- Joins two neighbouring AAA cells in series at one end of a toy clock's battery well: the plus pole of one, the spring of the other.
- Datum: the well's floor and end wall, midway between the cells. The cell axes lie 5.8 mm to either side and 5.2 mm above the floor.
- The plus pole, 3.7 mm across, must come to rest 1.3 mm from the end wall.
- The other cell's coil spring is 3.6 mm across, of 0.35 mm wire. It is soldered on and must sit on the cell's axis.
- Two upright slots, 0.55 mm wide, take the edges. Their lips begin 10.2 mm from the middle. The contact is glued in.
- Room: 10.97 mm to one side, 11.6 mm to the other, 11.6 mm high.
- About 3 N from each cell, 0.15 A, bedroom air.
- 100,000 a year.

The contact has to carry little current but stay clean and take solder, so I use brass strip with a nickel coat. At this number it is embossed and blanked in a press.

A flat plate 21.8 mm wide and 11.4 high spans both cells. It reaches 0.7 mm behind each slot lip, and at 0.4 mm thick it slides into the 0.55 slots. The lips take nothing from the cells, whose push goes to the end wall. On the 11.6 mm side the plate could slide 0.7 mm, which would free its far edge from the lip and carry the spring off its axis, so it is set midway and the glue keeps it there.

Each cell axis gets the same embossed stud, 0.9 mm high. On the plus side, 0.4 of sheet and 0.9 of stud put the pole at the required 1.3 mm. On the other side the stud's 2.8 mm base fits inside the spring's 2.9 mm bore and centres it for soldering. With two equal studs the plate has no wrong way round, left or right. The flanks slope at 45 degrees, and the corners are rounded by 0.8 mm.

The model, in FreeCAD:

```python
"""Link contact."""

import FreeCAD as App
import Part
from FreeCAD import Vector

CHEST_Y = 35
DOOR_T = 1.6
LEDGE_Y = -CHEST_Y + DOOR_T
WELL_DEEP = 11.6
CELL_PITCH = 11.6
CELL_D = 10.3
WELL_FLOOR_Y = LEDGE_Y + WELL_DEEP
CELL_Y = WELL_FLOOR_Y - CELL_D / 2 - 0.05
CONTACT_T, CONTACT_W, CONTACT_H, CONTACT_R, TAIL_W, TAIL_LONG, TAIL_EYE = 0.4, 10.2, 11.4, 0.8, 3.2, 5, 1
STUD_D, STUD_HIGH, STUD_Y = 1, 0.9, WELL_FLOOR_Y - CELL_Y  # a stud meets the plus pole or centres the spring


def upright_edges(shape):
    return [e for e in shape.Edges if e.BoundBox.ZLength > CONTACT_T / 2]


def rounded_plate(width, height, y):
    plate = Part.makeBox(width, height, CONTACT_T, Vector(-width / 2, y, 0))
    return plate.makeFillet(CONTACT_R, upright_edges(plate))


def contact_plate(link):
    """A cell contact in the flat, standing on y = 0: one cell wide with a solder tail, or two wide."""
    plate = rounded_plate(CONTACT_W + link * CELL_PITCH, CONTACT_H, 0)
    if not link:
        plate = plate.fuse(rounded_plate(TAIL_W, TAIL_LONG + 2, -TAIL_LONG)).removeSplitter()
        corners = [e for e in upright_edges(plate)
                   if abs(e.CenterOfMass.y) < 1e-6 and abs(e.CenterOfMass.x) < TAIL_W]
        plate = plate.makeFillet(CONTACT_R / 2, corners)
        plate = plate.cut(Part.makeCylinder(TAIL_EYE / 2, CONTACT_T, Vector(0, TAIL_W / 2 - TAIL_LONG, 0)))
    return plate


def stud_places(link):
    return [(x, STUD_Y) for x in ((-CELL_PITCH / 2, CELL_PITCH / 2) if link else (0,))]


def stud_cones(link, z):
    return [Part.makeCone(STUD_D / 2 + STUD_HIGH, STUD_D / 2, STUD_HIGH, Vector(x, y, z)) for x, y in stud_places(link)]


link = True

contact = contact_plate(link)
contact = contact.multiFuse(stud_cones(link, CONTACT_T)).removeSplitter()
for hollow in stud_cones(link, 0):
    contact = contact.cut(hollow)

result = contact.removeSplitter()
Part.show(result)
```
